- Holds a 100 W servo motor, shaft up, beside a vertical plate, and lets its belt be tensioned.
- Datum: motor axis, in the motor's flange face.
- Motor: 40 mm square flange, 30 mm pilot 2.5 mm high, four M4 screws on a 46 mm circle from below, reaching 7 mm past the flange.
- Pulley: begins 8 mm above the datum, 26 mm across.
- Vertical plate: face at y 30 mm. Below it, at height 0, a ledge 2 mm deep carries the part and keeps it level as it slides. M5 screws come through level slots at x ±12, height 18 mm, and reach 11 mm past that face. The slots give 8 mm of slide: 2 mm toward +x, which tightens the belt, and 6 mm toward −x.
- A guard over the pulley rests at 30 mm height, with M3 screws at x ±17.
- Sheet cover: inside at y −23.5 and x 33.5, with an inside radius of 22.5 mm where these two walls meet.
- Belt pull from the motor's peak torque: about 83 N, plus tension.
- The motor's heat must reach the plate.
- 200 a year.

Two jobs meet here: the motor must slide to tension the belt, and its heat must get away. A solid aluminium angle does both. Its upright leg lies flat on the vertical plate, 44 mm wide and 30 mm high, so heat crosses a broad metal joint.

The level leg is 7 mm thick. It gives the M4 screws their full 7 mm of thread and stays 1 mm below the pulley. The 30 mm pilot bore goes right through it.

The upright leg is 11 mm thick, which the M5 screws fill with thread. They are turned from behind the plate, so the belt can be tensioned with the pulley's guard on. The leg's top carries that guard.

I mill it from 6061-T6 plate. The motor's seat, its pilot bore and the leg's back are cut in one set-up, which keeps the motor's shaft parallel to the plate. A bent sheet angle would hold neither that nor the heat path.

CAD program (build123d, mm):

```python
"""Z motor plate. An angle that slides on the Z plate to tension the belt, and leads the motor's heat into it. Origin in the motor's flange face"""

import math
from types import SimpleNamespace as Sizes
from build123d import *

UP = (0, 0, 1)
DOWN = (0, 0, -1)
RIGHT = (1, 0, 0)
BACK = (0, 1, 0)
ORIGIN = (0, 0, 0)


def grid(xs, ys, zs):
    """Every combination of these coordinates; a single number stands for itself."""
    each = lambda v: v if isinstance(v, (list, tuple)) else [v]
    return [(x, y, z) for x in each(xs) for y in each(ys) for z in each(zs)]


def pair(half, middle=0):
    return middle - half, middle + half


def polar(radius, angle):
    return radius * math.cos(math.radians(angle)), radius * math.sin(math.radians(angle))


def circle_of(diameter, z, angles=(45, 135, 225, 315)):
    return [(*polar(diameter / 2, angle), z) for angle in angles]


PITCH = {3: 0.5, 4: 0.7, 5: 0.8, 6: 1.0, 8: 1.25, 10: 1.5}
TAP_DRILL = {3: 2.5, 4: 3.3, 5: 4.2, 6: 5.0, 8: 6.8, 10: 8.5}
LEAD_IN = 0.5
Z = Sizes(at=201, travel=(-20, 80), screw_y=-38, rail_x=32, rail_l=195, rail_at=252.5, motor_x=72, motor_l=125, magnet=-4)
Z.home = Z.at + Z.travel[1] + Z.magnet
Z_CASE = Sizes(left=-49, right=107, front=-63, front_r=24, top=400, conduit=(78, -40),
               bottom=133, slot_w=27, slot=(146, 316), seam=0.3, vents=(285, 295, 305, 315, 325, 335), vent=(-21, 22, 4),
               screw_x=21, side_y=-4, side_z=(155, 360), lid_screws=((-30, 30, 90), 374), lid_flange=368)
Z_PLATE = Sizes(t=10, top=380, key=2, seat_w=14, bolt_x=(-14, 14, 48), bolt_z=(276, 305), dowel_x=(-14, 48), sink=6.5,
                window=((50, 96), (168, 204)), lead_z=212, earth=(72, 157))
Z_MOUNT = Sizes(z=(342, 372), half=22, t=7, foot=11, r=8, bolt_x=12, bolt_z=360, slot=(-6, 2), guard_x=17)  # the motor's angle; the Z plate's slots for it slacken the belt by 6
SERVO_40 = Sizes(side=40, pilot=30, pilot_h=2.5, circle=46, flange=5, screw=4, shaft=8, shaft_l=25, encoder=24, rotor=18)  # 40 mm servo flange
SHEET_T = 1.5


def toward(point, way):
    return Location(Plane(origin=point, z_dir=way))


def block(xs, ys, zs, mode=Mode.ADD):
    with Locations(tuple(sum(v) / 2 for v in (xs, ys, zs))):
        Box(*(abs(v[1] - v[0]) for v in (xs, ys, zs)), mode=mode)


def drilled(points, way, d, depth):
    """Holes into a face that looks this way."""
    with Locations(*[toward(p, way) for p in points]):
        Cylinder(d / 2, depth, align=(Align.CENTER, Align.CENTER, Align.MAX), mode=Mode.SUBTRACT)


def tapped(points, way, size, depth):
    """Blind threads, drilled three pitches deeper."""
    drilled(points, way, size, depth)
    drilled(points, way, TAP_DRILL[size], depth + 3 * PITCH[size])


def coned(points, way, d, depth):
    """A 90 degree mouth, d across."""
    with Locations(*[toward(p, way) for p in points]):
        Cone(d / 2 - depth, d / 2, depth, align=(Align.CENTER, Align.CENTER, Align.MAX), mode=Mode.SUBTRACT)


def seat(point, way, d, depth):
    """A bored H7 seat with its lead-in."""
    drilled([point], way, d, depth)
    coned([point], way, d + 2 * LEAD_IN, LEAD_IN)


def outline(corners, plane=Plane.XY):
    """A sketch through corners (u, v) or (u, v, radius)."""
    flat = [c[:2] for c in corners]
    if sum(a[0] * b[1] - a[1] * b[0] for a, b in zip(flat, flat[1:] + flat[:1])) < 0:
        flat.reverse()
    with BuildSketch(plane) as sketch:
        Polygon(*flat, align=None)
        for radius in sorted({c[2] for c in corners if len(c) > 2 and c[2]}):
            spots = [c[:2] for c in corners if c[2:] == (radius,)]
            fillet([v for v in sketch.vertices() if any(math.dist((v.X, v.Y), p) < 1e-4 for p in spots)], radius)
    return sketch.sketch


def mirrored(half):
    return half + [(-c[0], *c[1:]) for c in reversed(half)]


def section_plane(axis, at):
    return {"x": (Plane.YZ.offset(at), RIGHT), "y": (Plane.XZ.offset(-at), BACK), "z": (Plane.XY.offset(at), UP)}[axis]


def prism(corners, axis, span, mode=Mode.ADD):
    """An outline extruded along x (corners are y, z), y (x, z) or z (x, y)."""
    plane, way = section_plane(axis, span[0])
    extrude(outline(corners, plane), amount=span[1] - span[0], dir=way, mode=mode)


Z_SEAT_Y = Z_PLATE.key - Z_PLATE.t
Z_BLOCK_Y = (Z_CASE.front + SHEET_T - Z.screw_y, Z_SEAT_Y - Z.screw_y)


def z_mount_plan():
    m = Z_MOUNT
    return mirrored([(m.half, -m.half, m.r), (m.half, Z_BLOCK_Y[1])])


def guard_screws(z):
    return grid(pair(Z_MOUNT.guard_x), Z_BLOCK_Y[1] - Z_MOUNT.foot / 2, z)


m, high, back = Z_MOUNT, Z_MOUNT.z[1] - Z_MOUNT.z[0], Z_BLOCK_Y[1]
with BuildPart() as part:
    prism(z_mount_plan(), "z", (0, high))
    block(pair(m.half), (-m.half, back - m.foot), (m.t, high), Mode.SUBTRACT)
    seat(ORIGIN, DOWN, SERVO_40.pilot, m.t)
    drilled(circle_of(SERVO_40.circle, 0), DOWN, 4, m.t)
    drilled(grid(pair(m.bolt_x), back, m.bolt_z - m.z[0]), BACK, 5, m.foot)
    tapped(guard_screws(high), UP, 3, 6)

result = part.part
```
